- A small quadcopter's radio antenna lies crosswise behind its tail. This part holds it there and lets it be replaced by hand.
- Datum: the rear deck's upper face, midway between two posts; y aft, z up.
- Posts: plain, 5 mm diameter, at x = ±14, rising from the deck.
- Deck: 2 mm thick and 36 mm wide, ending at y = 5.
- Antenna: a soft body 4.6 mm in diameter and 42 mm long, along x, with its axis at y = 17, z = -3.2. A 1.1 mm cable leaves its middle, going forward and up.
- Load: 3.5 g at 8 g, about 0.3 N, and knocks in rough landings.
- Outdoor use.
- Needed: 300 a year.

The load is tiny, so grip and flexibility matter most. TPU gives both, and the part is moulded between two plates.

Two tabs, 2.5 mm thick, lie on the deck. Their 4.6 mm bores stretch over the 5 mm posts and need no screws. Behind the deck's edge, with 0.4 mm to spare, two legs reach down and carry a bar 36 mm wide.

The antenna snaps into the bar from above. Only the outer 5 mm at each end grips it, with a 4.2 mm seat under a 3.9 mm throat. Between these clips the groove is 5 mm wide and the antenna lies free, so a thumb can push it in. A full-length clip would need far more force. A notch 4 mm wide lets the cable out forward.

The legs are cored from below, which leaves walls of about 2 mm at their sides, so they cool evenly and sink less.

The part in CadQuery (millimetres):

```python
"""Antenna holder. Stands on the rear deck at z = 0, and reaches down behind it.

Here y counts from the middle of the aircraft: the posts stand at y = 77, so every y is 77 mm more than from the brief's datum.
"""

import cadquery as cq

PAD_H = 10
ARM_T = 6
MIDDLE_T = 2
STANDOFF_D = 5
ARM_TOP = PAD_H + ARM_T
DECK_Z = ARM_TOP + MIDDLE_T
TAIL_POST = (14, 77)
TAIL_Y = 82
DRAFT = 1
COLLAR_OD = 9
SQUEEZE = 0.4
COLLAR_BORE = STANDOFF_D - SQUEEZE
DIPOLE_Y = 94
DIPOLE_Z = 14.8
DIPOLE_BODY_D = 4.6
HOLDER_W = 36
HOLDER_T = 2.5
HOLDER_DEPTH, HOLDER_BAR = 8, 9
HOLDER_CORE = (4, 4.5)
CLIP_L, CLIP_THROAT, GROOVE_D = 5, 3.9, 5  # two short clips hold the antenna, and it lies free between them


def pairs(*spots):
    return [(side * x, y) for x, y in spots for side in (1, -1)]


def both_sides(half):
    return half + [(-x, y) for x, y in half[::-1]]


def holder_groove():
    """The antenna snaps in from above, and its lead leaves through a notch."""
    axis = DIPOLE_Z - DECK_Z
    groove = (
        cq.Workplane("XY", origin=(0, DIPOLE_Y - 3, axis - 1.5))
        .rect(4, 6)
        .extrude(7.5, taper=-3)
    )
    for seat, throat, reach in ((DIPOLE_BODY_D - SQUEEZE, CLIP_THROAT, HOLDER_W / 2 + 1), (GROOVE_D, GROOVE_D, HOLDER_W / 2 - CLIP_L)):
        channel = (
            cq.Workplane("YZ", origin=(0, DIPOLE_Y, axis))
            .circle(seat / 2)
            .extrude(reach, both=True)
            .polyline([(-throat / 2, 0), (throat / 2, 0), (throat / 2 + 0.05, 2), (2.9, 6), (-2.9, 6), (-throat / 2 - 0.05, 2)])
            .close()
            .extrude(reach, both=True)
        )
        groove = groove.union(channel)
    return groove


(x, y), front, back, groove = TAIL_POST, TAIL_Y + 0.4, DIPOLE_Y + HOLDER_BAR / 2, holder_groove()
inner, edge = x - COLLAR_OD / 2, HOLDER_W / 2

corners = both_sides([(inner, back - HOLDER_BAR), (inner, front), (edge, front), (edge, back)])
outline = (
    cq.Sketch()
    .face(cq.Wire.makePolygon([cq.Vector(px, py, 0) for px, py in corners], close=True))
    .vertices("not (<Y and (<X or >X))")
    .fillet(1)
    .reset()
    .vertices("<Y and (<X or >X)")
    .fillet(0.5)
    .reset()
)
holder = (
    cq.Workplane("XY")
    .placeSketch(outline)
    .extrude(2, taper=DRAFT)
    .union(cq.Workplane("XY").placeSketch(outline).extrude(-HOLDER_DEPTH, taper=DRAFT))
)

# it thins toward the tail
above = (
    cq.Workplane("YZ")
    .polyline([(front, 2), (back, 0.8), (back, 3), (front, 3)])
    .close()
    .extrude(HOLDER_W, both=True)
)
below = (
    cq.Workplane("YZ")
    .polyline([(front, -HOLDER_DEPTH), (front, -HOLDER_DEPTH - 1), (back, -HOLDER_DEPTH - 1), (back, 1.3 - HOLDER_DEPTH)])
    .close()
    .extrude(HOLDER_W, both=True)
)
holder = holder.cut(above).cut(below)

# its two legs are cored from below
core = (
    cq.Sketch()
    .push(pairs(((inner + edge) / 2, front + 2 + HOLDER_CORE[1] / 2)))
    .rect(*HOLDER_CORE)
    .reset()
    .vertices()
    .fillet(1)
    .reset()
)
holder = holder.cut(
    cq.Workplane("XY").workplane(offset=-1).placeSketch(core).extrude(-HOLDER_DEPTH, taper=-DRAFT)
)

lugs = (
    cq.Workplane("XY")
    .pushPoints(pairs((x, y + 3)))
    .slot2D(6 + HOLDER_W - 2 * x, HOLDER_W - 2 * x, 90)
    .extrude(HOLDER_T)
)
bores = cq.Workplane("XY").pushPoints(pairs(TAIL_POST)).circle(COLLAR_BORE / 2).extrude(HOLDER_T)
holder = holder.union(lugs).cut(bores).cut(groove)

result = holder
```
